When the lid of an ultraviolet exposure unit shuts, something on it must reach down a narrow slot and press the safety switch that lets the lamps light. The lid's side wall is 1.2 mm thick, and a return covers the lowest 8 mm of its inner face; the slot, 19.5 x 3.8 mm with its long side along the wall, is centred 6 mm outside that wall, its mouth 2.8 mm below the lid's rim. The plunger's free end lies 7.8 mm below the rim and should be pushed in by about 6.5 mm of its 10 mm travel, against 3 N; the lid turns on an axis 485 mm away, the lamps must be cut well before it is 5 degrees open, and 200 units are built a year.

The slot is too narrow for a finger, so whatever enters it must be thin, yet stiff enough to push 3 N. A loop of 2.5 mm wire does this: it has 0.65 mm of room on each face, and at 16.5 mm wide, 1.5 mm at each end.

Its rounded end hangs 14.25 mm below the rim and presses the plunger by 6.45 mm. That leaves 3.5 mm of travel for errors in the lid's height. Opening the lid by 6.45 / 485 rad, or 0.8 degrees, frees the switch.

Both legs bend towards the lid at a 6 mm radius, which ends just at the wall's outer face. Straight ends 8 mm long then pass through the wall 11 mm above the rim, clear of the return, to be welded. The 6 mm offset bends the two legs by only 3 x 6 / (2 x 1.53) = 5.9 MPa.

The wire is 304 stainless steel, because a coating would rub off in the slot. It is bent from stock wire and needs no tooling of its own.

CAD program (CadQuery, mm):

```python
"""Striker. Wire loop on the lid that presses the lid switch.

The origin lies on the outer face of the lid's wall, midway between the legs and 11 mm above the rim; X points into the lid, Z up.
"""

import cadquery as cq

SWITCH_OUT = 6
LOOP_WIRE = 2.5
LOOP_R = 7
LOOP_BEND = 6
LOOP_DROP = 17
LOOP_LEG = 8

x, start = -SWITCH_OUT, LOOP_LEG + LOOP_BEND - SWITCH_OUT
path = (
    cq.Workplane("XZ", origin=(0, -LOOP_R, 0))
    .moveTo(start, 0)
    .lineTo(x + LOOP_BEND, 0)
    .tangentArcPoint((x, -LOOP_BEND), relative=False)
    .lineTo(x, -LOOP_DROP)
    .wire()
)
leg = cq.Workplane("YZ", origin=(start, -LOOP_R, 0)).circle(LOOP_WIRE / 2).sweep(path)
bottom = (
    cq.Workplane("XY", origin=(x, 0, -LOOP_DROP))
    .center(0, -LOOP_R)
    .circle(LOOP_WIRE / 2)
    .revolve(180, (0, LOOP_R, 0), (1, LOOP_R, 0))
)
loop = bottom.union(leg).union(leg.mirror("XZ"))

result = loop
```
